This thumb pad slides 8 mm down in a hand-held pipette's head and drives a steel rod to shed the tip, under 25 N at most. From the pocket's vertical axis and the back edge of its ledge, the pocket has a 7.75 mm radius and a flat back 1.7 mm behind; the ledge falls 23° forward and stops the pad; 15.4 mm down the pocket narrows to a 7.3 mm radius; the 2.5 mm rod at rest ends 2.2 mm up, 1.8 mm forward and 3 mm right in a head 3.6 mm across and 1 mm thick, and cranks backward below −4.1 mm; and a return spring (4 mm inside, 38 mm free, 0.27 N/mm) stands on a 10 mm peg 18.1 mm down, 2.8 mm forward and 1.6 mm left. The rod joins by hand and must hold 12 N of pull; the spring must give 2.7 N at rest; 50,000 a year meet 121 °C steam and ethanol.

The pad covers the rod's end as it goes on, so their joint has to close by itself. PP is tough enough for a latch and bears steam and ethanol; injection moulding makes pad, skirt and latch in one piece.

The pad is about 20 mm wide. Its underside slopes 23° and stands 8 mm above the ledge, so it lands flat. A half-round skirt, 17.2 mm long, still reaches 3 mm inside the pocket's low front edge at rest. Pressed, it ends 7.3 + 8 = 15.3 mm down, only 0.1 mm above the pocket's step, and its 7.37 mm radius would catch there. Moulding scatter can use up that gap, and the skirt would then stop the pad before the ledge does. So the skirt must become 0.5 mm shorter (PUSHER_LOW = 93), which leaves a gap of 0.6 mm and a reach of 2.5 mm.

A rib presses on the rod's end: 25 N / 3.5 mm² = 7 MPa. Behind the rod hangs a latch 1.5 mm thick. It bends 1 mm to pass the head, at 1.5 × 1.5 × 1 / 8.8² = 3% strain, then rests unbent, so steam cannot relax it. A slide forms the head's seat through the latch.

The spring's upper seat is 28 mm above its foot: (38 − 28) × 0.27 = 2.7 N.

CAD program (FreeCAD, mm):

```python
"""Ejector pusher.

x runs forward and y to the left; the pocket's axis stands at x = 11.5, y = 0, and the back edge of its ledge at height 99.8.
"""

from math import acos, asin, cos, radians, sin, tan
import FreeCAD as App
import Part
from FreeCAD import Vector

DRAFT = 0.6
SLOPE = tan(radians(DRAFT))
EJECT = 8
HIGH_FRONT = (11.5, 9.5)
POCKET_X, LEDGE_H, LEDGE_SLANT = 9.8, 99.8, 23
PAD = [(101, 12, 9.2), (105, 13.6, 9.4), (108, 16.1, 9.5), (113, 17.5, 9.7)]  # height, x and radius of the front arc
PAD_TOP = [(8, 111.3), (13, 112.1), (18, 112.3), (22.5, 111), (27.5, 106)]
PUSHER_R, PUSHER_WALL, PUSHER_LOW, PUSHER_ROOF, SOCKET_LOW = 7.55, 1.4, 92.5, 109.7, 96.5
EJECTOR_D = 2.5
EJECTOR_TOP = 102
BARB_D = 3.6
BARB_L = 1
ROD_HEAD = (13.3, -3)
SPRING_PEG = (14.3, 1.6)
LATCH_W, LATCH_T = 5.8, 1.5


def post(at, d, h0, h1):
    """A drafted pin or hole, d across at h0 and narrowing toward h1."""
    length = abs(h1 - h0)
    return Part.makeCone(d / 2, d / 2 - SLOPE * length, length, Vector(at[0], at[1], h0), Vector(0, 0, h1 - h0))


def block(at, length, width, h0, h1, slope=SLOPE):
    """A drafted block, length by width at h0 and narrowing toward h1."""
    sections = []
    for h in (h0, h1):
        x = length / 2 - slope * abs(h - h0)
        y = width / 2 - slope * abs(h - h0)
        corners = [Vector(at[0] + i * x, at[1] + j * y, h) for i, j in ((-1, -1), (1, -1), (1, 1), (-1, 1))]
        sections.append(Part.makePolygon(corners + [corners[0]]))
    return Part.makeLoft(sections, True, True)


def split(shape, point, normal):
    """The part of a shape on the side of a plane to which the normal points."""
    half = Part.makeBox(400, 400, 400, Vector(-200, -200, 0))
    half.Placement = App.Placement(point, App.Rotation(Vector(0, 0, 1), normal))
    return shape.common(half)


def oval(back_r, x, front_r, h):
    """A circle at the origin and one at x, with their tangents, at height h."""
    a = acos((back_r - front_r) / x)
    back, front = (back_r * cos(a), back_r * sin(a)), (x + front_r * cos(a), front_r * sin(a))
    back_left, back_right = Vector(back[0], back[1], h), Vector(back[0], -back[1], h)
    front_left, front_right = Vector(front[0], front[1], h), Vector(front[0], -front[1], h)
    return Part.Wire([
        Part.Arc(back_left, Vector(-back_r, 0, h), back_right).toShape(),
        Part.LineSegment(back_right, front_right).toShape(),
        Part.Arc(front_right, Vector(x + front_r, 0, h), front_left).toShape(),
        Part.LineSegment(front_left, back_left).toShape(),
    ])


def sector(inner, outer, start, end, h, grow=0):
    """A band between two arcs at height h, with all its sides moved out by grow."""
    arcs = []
    for r in (inner - grow, outer + grow):
        turn = asin(grow / r)
        first, last = radians(start) - turn, radians(end) + turn
        arcs.append([Vector(r * cos(a), r * sin(a), h) for a in (first, (first + last) / 2, last)])
    near, far = arcs
    return Part.Wire([
        Part.Arc(near[0], near[1], near[2]).toShape(),
        Part.LineSegment(near[2], far[2]).toShape(),
        Part.Arc(far[2], far[1], far[0]).toShape(),
        Part.LineSegment(far[0], near[0]).toShape(),
    ])


def slant(h):
    """The plane of the pusher's ledge, through height h at the back of the pocket."""
    return Vector(POCKET_X, 0, h), Vector(sin(radians(LEDGE_SLANT)), 0, cos(radians(LEDGE_SLANT)))


def pad_crown():
    """All under the thumb pad's top, which falls away to both sides."""
    sections = []
    for y, fall in ((-12, 1.8), (0, 0), (12, 1.8)):
        points = [Vector(x, y, h - fall) for x, h in PAD_TOP]
        top = Part.BSplineCurve()
        top.interpolate(points)
        sides = Part.makePolygon([points[-1], Vector(PAD_TOP[-1][0], y, 80), Vector(PAD_TOP[0][0], y, 80), points[0]])
        sections.append(Part.Wire([top.toShape()] + sides.Edges))
    return Part.makeLoft(sections, True, False, False, 8)


def barb_seat(reach=4):
    """The seat for the ejector rod's upper head, and the window in the latch through which it is moulded."""
    r = (BARB_D + 0.1) / 2
    seat = Part.Face(oval(r, reach, r, EJECTOR_TOP)).extrude(Vector(0, 0, -BARB_L - 0.1))
    return seat.translated(Vector(ROD_HEAD[0] - reach, ROD_HEAD[1], 0))


def pusher_jaw(side, length, width):
    """A blade that hangs from the pusher's roof beside the ejector rod, with a lead-in for its head."""
    at = (ROD_HEAD[0] + side * (EJECTOR_D + length - 0.1) / 2, ROD_HEAD[1])
    jaw = block(at, length, width, PUSHER_ROOF, SOCKET_LOW)
    low = [e for e in jaw.Edges if e.CenterOfMass.z < SOCKET_LOW + 0.01]
    return jaw.makeChamfer(0.7, [min(low, key=lambda e: abs(e.CenterOfMass.x - ROD_HEAD[0]))])


axis = (HIGH_FRONT[0], 0)
back = POCKET_X + 0.2

room = post(axis, 2 * (PUSHER_R - PUSHER_WALL), PUSHER_LOW, PUSHER_ROOF)
room = split(room, Vector(back + PUSHER_WALL - 0.1, 0, PUSHER_LOW), Vector(1, 0, -SLOPE))
room = room.cut(post(SPRING_PEG, 3.5, PUSHER_ROOF, PUSHER_ROOF - 5))

pusher = Part.makeLoft([oval(r + 0.9, x, r, h) for h, x, r in PAD], True, False, False, 8)
pusher = pusher.common(pad_crown())
pusher = split(pusher, Vector(back, 0, 0), Vector(1, 0, 0))
pusher = split(pusher, *slant(LEDGE_H + EJECT))
crown = max(pusher.Faces, key=lambda f: f.CenterOfMass.z)
pusher = pusher.makeFillet(0.7, [e for e in crown.Edges if e.CenterOfMass.x > back + 1])
pusher = pusher.fuse(post(axis, 2 * PUSHER_R, PUSHER_ROOF, PUSHER_LOW))
pusher = split(pusher, Vector(back, 0, PUSHER_ROOF + 3), Vector(1, 0, SLOPE))
pusher = pusher.cut(room)

# cores the pad's overhang
band = (PUSHER_R + 0.2, PUSHER_R + 1.4, -55, 55)
core = Part.makeLoft([sector(*band, PUSHER_ROOF - 0.7), sector(*band, PUSHER_ROOF - 7.7, 7 * SLOPE)], True, True)
pusher = pusher.cut(core.translated(Vector(axis[0], axis[1], 0)))

# lets the rod's crank in
pusher = pusher.cut(block((back, 0), 2 * PUSHER_WALL + 0.6, 2 * (PUSHER_R - PUSHER_WALL) - 0.1, PUSHER_LOW, SOCKET_LOW))

# A long latch in the back springs over the rod's head and holds it on the ledge of a rib
pusher = pusher.cut(block((back, ROD_HEAD[1]), 6, LATCH_W + 1.2, PUSHER_ROOF, PUSHER_LOW, -SLOPE))
pusher = pusher.fuse([pusher_jaw(-1, LATCH_T, LATCH_W), pusher_jaw(1, 3, 2.4)])
# bears on the rod's end
pusher = pusher.fuse(block((ROD_HEAD[0] + 1, ROD_HEAD[1]), 2.6, 2.4, PUSHER_ROOF, EJECTOR_TOP))
pusher = pusher.cut(barb_seat())

result = pusher.removeSplitter()
Part.show(result)
```
